Needed: 2,000 a year of the piece that fills the space round a motor in a hand-held surgical tool. It carries clamping force past the motor and heat out of it.

- The motor is 16.51 mm in diameter and 73.2 mm long; the aluminium housing's bore is 19 mm.
- The piece stands between two flat ring faces 74.7 mm apart. The front one has a notch 4.763 mm wide and 2 mm deep. From the rear one a tongue 4.6 mm wide and 6 mm long points forward. Both lie on the same side and reach from 8.3 to 9.4 mm from the axis.
- Clamping force is 750 N. Up to 1.5 N m of twist must pass from the rear face to the front one.
- The motor gives off 27 W.
- Two 0.35 mm wires run the whole length, a quarter turn anticlockwise from the notch, seen from the rear.
- The room is dry; the tool is steamed at 134 °C.

Heat and thrust both ask for a metal tube that nearly fills the gap. Aluminium 6061 conducts well and is light. I turn it to 18.8 mm outside and 16.6 mm inside, then mill the ends and the slit.

Thermal paste fills the gaps, 0.1 mm outside and 0.045 mm inside. With paste of 1 W/m K, 27 W across the outer gap costs 27 × 0.0001 / 0.0042 = 0.6 K.

The 1.1 mm wall leaves about 52 mm² at the notched end, so 750 N gives 14 MPa.

A tongue 4.6 mm wide and 1.8 mm long enters the front notch. A notch 4.763 mm wide and 6.2 mm deep takes the rear tongue. At 8.85 mm radius, 1.5 N m is 170 N, or 86 MPa on the tongue's flank, well under the alloy's yield.

A slit 3.175 mm wide runs the full length and gives the two wires their way past the motor.

The part in CadQuery (millimetres):

```python
"""Motor jacket. Takes the clamping force past the motor from the rear ring face to the front one, and the motor's heat, through thermal paste, to the housing.

x runs forward from the jacket's rear face, along the motor's axis; tongue and notch are on the -z side, the slit on the -y side.
"""

import cadquery as cq

MOTOR_X = 87
CARRIER_D = 18.8
JACKET_X, JACKET_BORE, JACKET_GAP = 12.3, 16.6, 3.175
JACKET_L = MOTOR_X - JACKET_X
TONGUE_W, TONGUE_NOTCH, TONGUE_PLAY, JACKET_TONGUE, INSERT_TONGUE = 4.6, 4.763, 0.2, 1.8, 6  # they pass the twist from the rear face, through the jacket, to the front one


def make_tube(outer, inner, length):
    return cq.Workplane("YZ").circle(outer / 2).circle(inner / 2).extrude(length)


def make_tongue(length):
    """A strip of the jacket's wall, on the -z side."""
    strip = cq.Workplane("XY", origin=(0, 0, -CARRIER_D)).box(
        2 * length, TONGUE_W, CARRIER_D, centered=(True, True, False)
    )
    return make_tube(CARRIER_D, JACKET_BORE, length).intersect(strip)


def notch(tongue):
    """Room for a tongue of this length in the rear face."""
    return cq.Workplane("XY", origin=(0, 0, -CARRIER_D)).box(
        tongue + TONGUE_PLAY, TONGUE_NOTCH, CARRIER_D, centered=(False, True, False)
    )


# slit for the two wires
slit = cq.Workplane("XY", origin=(0, -CARRIER_D / 2, 0)).box(2 * JACKET_L, CARRIER_D / 2, JACKET_GAP)

jacket = (
    make_tube(CARRIER_D, JACKET_BORE, JACKET_L)
    .union(make_tongue(JACKET_TONGUE).translate((JACKET_L, 0, 0)))
    .cut(notch(INSERT_TONGUE))
    .cut(slit)
)

result = jacket
```
